- Body of a direct-drive joint, used for all three axes of a drone's camera mount.
- Datum: output face, on the axis; depths run to the rear.
- Front plate: closes the housing at 4 mm, with a 60 mm spigot to 6 mm deep. Four M3 screws on an 80 mm circle, at 0°, 90° and so on.
- Motor stator: 60 mm across, from 8 to 24 mm deep, bonded; 9 W of heat. Its windings need air behind them.
- Rear bearing: 28 mm outside, from 25 to 32 mm, fitted from the rear.
- Driver board: 50 mm across, on 7 mm spacers from 32 mm; three M2 screws on a 42 mm circle, at 30°, 150° and 270°. Three motor leads reach it from the stator at 90°, 21 mm off the axis.
- Rear cover: 66 mm across, at 44 mm; four M3 screws on a 58 mm circle, at 45°.
- Hard landing: 1.7 kN radial on the bearing, or 235 N pulling the housing rearward.
- 450 a year.

Stator and bearing must share one axis, so this is a turned part. 6061-T6 also carries the stator's 9 W to the outside.

The front bore is 60.04 mm and ends on a floor at 24 mm, where the stator sits. The floor is 8 mm thick and holds the bearing seat, bored 0.01 mm tight from the rear. A 1 mm shoulder stops the bearing. It takes the 235 N pull over about 88 mm² in shear, under 3 MPa. Round it, a 1 mm groove gives the windings air.

Behind the floor, a 52 mm room takes the driver board. Arc-shaped pockets between the cover's screws remove metal that holds nothing.

The front screws lie outside the 72 mm body. I turn a collar there and mill it down to four ears, 10 mm wide. Three 9.5 mm holes pierce the floor; one passes the motor leads.

The model, in build123d:

```python
"""Joint housing."""

import math
from build123d import *

def polar(r, angle):
    return r * math.cos(math.radians(angle)), r * math.sin(math.radians(angle))


def bolt_circle(d, count=4, start=45):
    return [polar(d / 2, start + 360 * k / count) for k in range(count)]


BEARING_FIT = 0.01
RUN = 0.04
LEAD_IN = 0.4
JOINT_D = 72
JOINT_REAR_D = 66
JOINT_L = 44
JOINT_PLATE = 4
JOINT_EAR_R, JOINT_EAR_W, EAR_HOLES, CAP_HOLES = 45, 10, bolt_circle(80, start=0), bolt_circle(58)
TORQUE_D = 60
TORQUE_SEAT = 24
COIL_ROOM = 1
REAR_BEARING = (15, 28, 7, 19.2)
BULKHEAD_Z = -32
DRIVER_ROOM_D = 52
DRIVER_HOLES = bolt_circle(42, 3, 30)
PHASE_R = 21
CUT = Mode.SUBTRACT
UP = (Align.CENTER, Align.CENTER, Align.MIN)


def outline(points, plane=Plane.XY):
    """A closed sketch through corners (u, v) or (u, v, fillet radius)."""
    corners = [p[:2] for p in points]
    if sum(a[0] * b[1] - a[1] * b[0] for a, b in zip(corners, corners[1:] + corners[:1])) < 0:
        corners.reverse()
    with BuildSketch(plane) as sketch:
        Polygon(*corners, align=None)
        for u, v, r in (p for p in points if len(p) == 3):
            fillet(sketch.vertices().sort_by_distance((u, v, 0))[0], r)
    return sketch.sketch


def half_section(*points):
    """The (radius, height) outline of a round piece."""
    return outline(points, Plane.XZ)


def bosses(starts, way, d, length, mode=Mode.ADD):
    """Cylinders that run from each start along way."""
    with Locations(*[Plane(p, z_dir=way) for p in starts]):
        Cylinder(d / 2, length, align=UP, mode=mode)


def holes(mouths, way, d, depth, lead_in=0.0):
    """Holes that run from each mouth along way, with a 45 degree lead-in."""
    bosses(mouths, way, d, depth, CUT)
    if lead_in:
        with Locations(*[Plane(p, z_dir=way) for p in mouths]):
            Cone(d / 2 + lead_in, d / 2, lead_in, align=UP, mode=CUT)


def level(points, z):
    return [(x, y, z) for x, y in points]


PZ = (0, 0, 1)
NZ = (0, 0, -1)


def eared_plan(z):
    with BuildSketch(Plane.XY.offset(z)) as plan:
        Circle(JOINT_D / 2)
        Rectangle(2 * JOINT_EAR_R + 2, JOINT_EAR_W)
        Rectangle(JOINT_EAR_W, 2 * JOINT_EAR_R + 2)
        fillet([v for v in plan.vertices() if math.hypot(v.X, v.Y) < JOINT_D / 2 + 1], 4.5)
    return plan.sketch


r, seat = JOINT_D / 2, REAR_BEARING[1]
with BuildPart() as housing:
    revolve(half_section((0, -JOINT_L), (JOINT_REAR_D / 2, -JOINT_L), (r - 1.5, 2 - JOINT_L), (r - 0.5, -21), (JOINT_EAR_R, -14), (JOINT_EAR_R, -JOINT_PLATE),
                         (0, -JOINT_PLATE)), Axis.Z)
    extrude(eared_plan(0), -JOINT_L, mode=Mode.INTERSECT)
    holes([(0, 0, -JOINT_PLATE)], NZ, TORQUE_D + RUN, TORQUE_SEAT - JOINT_PLATE, LEAD_IN)
    with BuildSketch(Plane.XY.offset(-TORQUE_SEAT)):  # room for the coils, round the rear bearing's shoulder
        Circle(TORQUE_D / 2 - 3)
        Circle(seat / 2 + 2, mode=CUT)
    extrude(amount=-COIL_ROOM, mode=CUT)
    holes([(0, 0, 0)], NZ, seat - 3, JOINT_L)
    holes([(0, 0, -JOINT_L)], PZ, DRIVER_ROOM_D, JOINT_L + BULKHEAD_Z)
    with BuildSketch(Plane.XY.offset(-JOINT_L)):  # lightening, between the cap's screws
        for angle in range(0, 360, 90):
            SlotArc(Edge.make_circle(26.5, start_angle=angle - 23, end_angle=angle + 23), 10)
    extrude(amount=JOINT_L + BULKHEAD_Z, mode=CUT)
    holes([(0, 0, BULKHEAD_Z)], PZ, seat - BEARING_FIT, REAR_BEARING[2], LEAD_IN)
    holes(level(EAR_HOLES, -JOINT_PLATE), NZ, 3, 9)
    holes(level(CAP_HOLES, -JOINT_L), PZ, 3, 9)
    holes(level(DRIVER_HOLES, BULKHEAD_Z), PZ, 2, 7)
    holes(level(bolt_circle(2 * PHASE_R, 3, 90), BULKHEAD_Z), PZ, 9.5, 7)  # one takes the phase leads

result = housing.part
```
